- In a robot's forearm a drive tilts the wrist. This part ties the drive's front to the forearm's bracket; the bracket also holds the drive's rear.
- Datum: the drive's axis and front face, which is level with the bracket's seat.
- Drive: 56 mm across, six M3 threads, 6.5 deep, on a 50 mm circle, the first 30° from the forearm's line.
- Bracket: two M3 threads 58 mm behind the axis, 38 mm apart, on a seat 48 mm wide that ends 64 mm behind the axis.
- A crank 38 mm across turns in the middle of the drive's face. Round it turns a hood 41 mm across, whose edge is 5.5 mm in front of that face.
- Load: 7 N m about the drive's axis at peak.
- 20 a year, for a dry room.

The drive's face and the bracket's seat are level, so one flat plate joins them. It is printed in PA12 and 5 mm thick, which leaves 0.5 mm to the turning hood.

A 40 mm hole clears the crank by 1 mm. The round end is 60 mm across: the 6.2 mm counterbores on the 50 mm circle then have 1.9 mm of nylon on both sides, less at the chamfers. From there the outline narrows to the bracket's 48 mm.

The M3 heads are sunk 1.5 mm, with 3.5 mm of nylon under them. They stand 1.5 mm proud, but outside the hood: their inner edge is 22.2 mm from the axis and the hood's radius is 20.5.

If this plate carried all the torque, the bracket's two screws would share 7 / 0.038 = 184 N each. The bracket's hold on the drive's rear takes part of it.

The part in FreeCAD (millimetres):

```python
"""Inner plate, about the wrist centre: the drive's axis stands at x = -88, and its front face lies on z = -20 and looks toward -z."""

import math
import FreeCAD as App
import Part
from FreeCAD import Vector

M3_CLEAR = 3.4
M3_HEAD = 6.2
LEAD_IN = 0.4
SMALL_R = 28
SMALL_FRONT = (25, 6, 30)
FOREARM = 88  # from the wrist centre back to the tilt drive
TILT_FRONT, FRONT_PLATE = -20, 5
BRIDGE_FROM = -152
BRIDGE_HALF = 24
BRIDGE_SCREWS = [(-146, -19), (-146, 19)]
CRANK_D = 38
Z = Vector(0, 0, 1)


def ring(radius, count, first):
    return [(radius * math.cos(a), radius * math.sin(a)) for a in (math.radians(first + 360 * k / count) for k in range(count))]


def bore(points, way, d, depth, mouth=0.0):
    """Holes from the points along way; mouth is the diameter of a lead-in or countersink."""
    holes = [Part.makeCylinder(d / 2, depth, p, way) for p in points]
    if mouth:
        holes += [Part.makeCone(mouth / 2, d / 2, (mouth - d) / 2, p, way) for p in points]
    return holes


def screw_way(seats, way, d, head, depth, back):
    """Clearance holes from the heads' seats along way, and their counterbores behind."""
    return bore(seats, way, d, depth) + bore(seats, -way, head, back)


def lobe(radius, reach, half):
    """A disc that runs out, on its tangents, to a square end at x = reach."""
    a = math.atan2(half, abs(reach)) + math.acos(radius / math.hypot(reach, half))
    way = math.copysign(1, reach)
    x, y = way * radius * math.cos(a), radius * math.sin(a)
    sides = Part.makePolygon([Vector(x, -y, 0), Vector(reach, -half, 0), Vector(reach, half, 0), Vector(x, y, 0)])
    arc = Part.Arc(Vector(x, y, 0), Vector(-way * radius, 0, 0), Vector(x, -y, 0)).toShape()
    return Part.Face(Part.Wire(sides.Edges + [arc]))


profile = lobe(SMALL_R + 2, BRIDGE_FROM + FOREARM, BRIDGE_HALF)
profile.translate(Vector(-FOREARM, 0, TILT_FRONT))
part = profile.extrude(Z * -FRONT_PLATE)

# The upright edges at the square end
corners = [e for e in part.Edges
           if e.BoundBox.ZLength > FRONT_PLATE / 2 and abs(e.CenterOfMass.x - BRIDGE_FROM) < 1e-4]
part = part.makeFillet(2, corners)
part = part.makeChamfer(0.6, [e for e in part.Edges if abs(e.CenterOfMass.z - (TILT_FRONT - FRONT_PLATE)) < 1e-4])

part = part.cut(bore([Vector(-FOREARM, 0, TILT_FRONT - FRONT_PLATE)], Z, CRANK_D + 2, FRONT_PLATE, CRANK_D + 2 + 2 * LEAD_IN))
seats = [Vector(x - FOREARM, y, TILT_FRONT - 3.5) for x, y in ring(*SMALL_FRONT)]
seats += [Vector(x, y, TILT_FRONT - 3.5) for x, y in BRIDGE_SCREWS]
part = part.cut(screw_way(seats, Z, M3_CLEAR, M3_HEAD, 4, 2))

result = part
Part.show(result)
```
